- Top of the rotating bell of a drone's motor. It joins shaft, magnet ring and propeller adapter.
- Datum: top of the stator's iron, on the axis.
- Stator: 22 mm across; windings reach 1.7 mm up.
- Shaft: 3.99 mm, hardened. It runs through the part up to 12.7 mm and has a flat for a grub screw, 2.8 mm long, with its middle at 7.95 mm. Below, a spring washer 8 mm across has to be pressed at a height of 0.9 mm.
- Steel ring: bore 26 mm, outside 28 mm, top edge at 4.5 mm.
- Fourteen magnets, each 20° wide, stand in the ring with their tops at 0 and must be evenly spaced.
- Adapter: a 16 mm flange seated at 10.2 mm, with three screw holes for M2 on a 6 mm radius, 120° apart.
- Up to 8,600 rpm, 0.14 N m, 9.3 N of upward pull. Cooling air must pass through.
- Quantity: 3,600 a year.

The spigot for the ring and the shaft hole must run true to each other, so both are turned in one chucking. Notches and vents follow on the mill, threads in a jig. Aluminium 6061-T6 keeps the spinning mass low and does not short the magnets.

Torque goes from the ring through the cap into three M2 screws, 0.14 / 0.006 / 3 = 8 N each. The shaft only has to carry thrust. A 3.97 mm hole, 9.3 mm long, grips it with 0.02 mm of interference, and a radial M2.5 hole in the hub takes a grub screw as a second lock.

An 8.4 mm nose covers the spring washer. The underside stays 0.8 mm above the windings. The 25.96 mm spigot runs down as a skirt with fourteen notches of 20.4°, which space the magnets without a jig.

Six curved vents, 3.2 mm wide, open about 135 mm² for air between hub and rim.

The model, in build123d:

```python
"""Bell cap. Heights count from the foot of the motor: the brief's datum, the top of the stator's iron, lies at z = 21."""

import math
from build123d import *

EDGE = 0.3
STATOR_Z = 7
STATOR_L = 14
STATOR_TOP = STATOR_Z + STATOR_L
BELL_D = 28
RING_BORE = 26
POLES = 14
BOND = 0.04
CAP_GAP, CAP_NOSE_D, CAP_SPIGOT, CAP_FLANGE, HUB_D, HUB_L = 2.5, 8.4, 2, 1.2, 16, 4.5
COMB_BORE, COMB_L, COMB_ARC = 23.4, 1.2, 20.4  # the cap's skirt has a notch for each magnet
CAP_Z, COMB_Z = STATOR_TOP + CAP_GAP, STATOR_TOP - COMB_L
RING_TOP = CAP_Z + CAP_SPIGOT
CAP_TOP = RING_TOP + CAP_FLANGE
HUB_TOP = CAP_TOP + HUB_L
GRUB_Z = CAP_TOP + HUB_L / 2
VENTS, VENT_R, VENT_W, VENT_ARC = 6, 10, 3.2, 26
ADAPTER_SCREW_R, ADAPTER_SCREWS, CAP_TAP = 6, (60, 180, 300), 4.5
SHAFT_HOLE = 3.97
SHIM_T = 0.3
SPRING_FITTED = 0.6
NOSE_Z = STATOR_TOP + SHIM_T + SPRING_FITTED
UP = (Align.CENTER, Align.CENTER, Align.MIN)
SUB = Mode.SUBTRACT


def polar(r, angle):
    return r * math.cos(math.radians(angle)), r * math.sin(math.radians(angle))


def peg(points, d, z0, z1, draft=0.0, mode=Mode.ADD):
    """Round bosses or holes, d across at z0, narrowing by the draft toward z1."""
    far = d / 2 - abs(z1 - z0) * math.tan(math.radians(draft))
    with Locations(*(Location((x, y, z0), (0 if z1 > z0 else 180, 0, 0)) for x, y in points)):
        if draft:
            Cone(d / 2, far, abs(z1 - z0), align=UP, mode=mode)
        else:
            Cylinder(d / 2, abs(z1 - z0), align=UP, mode=mode)


def rod_x(d, x0, x1, z=0, mode=Mode.ADD):
    with Locations(((x0 + x1) / 2, 0, z)):
        Cylinder(d / 2, abs(x1 - x0), rotation=(0, 90, 0), mode=mode)


def turned(*profile):
    """Revolves the closed outline (radius, z) about Z."""
    revolve(Face(Wire.make_polygon([(r, 0, z) for r, z in profile])), Axis.Z)


def cap_outline():
    """Radius and height up the cap's outside: the side in the ring, and the hub's side."""
    r, spigot, hub = BELL_D / 2, (RING_BORE - BOND) / 2, HUB_D / 2
    below = [(spigot - EDGE, COMB_Z), (spigot, COMB_Z + EDGE), (spigot, RING_TOP), (r, RING_TOP)]
    above = [(r, CAP_TOP - 0.6), (r - 0.6, CAP_TOP), (hub, CAP_TOP), (hub, HUB_TOP - EDGE), (hub - EDGE, HUB_TOP)]
    return below, above


below, above = cap_outline()
screws = [polar(ADAPTER_SCREW_R, angle) for angle in ADAPTER_SCREWS]
with BuildPart() as cap:
    turned((SHAFT_HOLE / 2, NOSE_Z), (CAP_NOSE_D / 2, NOSE_Z), (CAP_NOSE_D / 2, CAP_Z), (COMB_BORE / 2, CAP_Z), (COMB_BORE / 2, COMB_Z), *below, *above, (SHAFT_HOLE / 2, HUB_TOP))
    with BuildSketch(Plane.XY.offset(COMB_Z)):
        with PolarLocations(0, POLES):
            Polygon(*(polar(r, way * COMB_ARC / 2) for r, way in ((VENT_R, -1), (BELL_D / 2, -1), (BELL_D / 2, 1), (VENT_R, 1))), align=None)
    extrude(amount=COMB_L, mode=SUB)
    with BuildSketch(Plane.XY.offset(CAP_Z)):
        with PolarLocations(0, VENTS, 180 / VENTS):
            SlotArc(Edge.make_circle(VENT_R, start_angle=-VENT_ARC / 2, end_angle=VENT_ARC / 2), VENT_W)
    extrude(amount=CAP_TOP - CAP_Z, mode=SUB)
    peg(screws, 2, HUB_TOP, HUB_TOP - CAP_TAP, mode=SUB)
    peg(screws, 1.6, HUB_TOP, CAP_Z, mode=SUB)
    rod_x(2.5, 0, HUB_D / 2, GRUB_Z, SUB)

result = cap.part
```
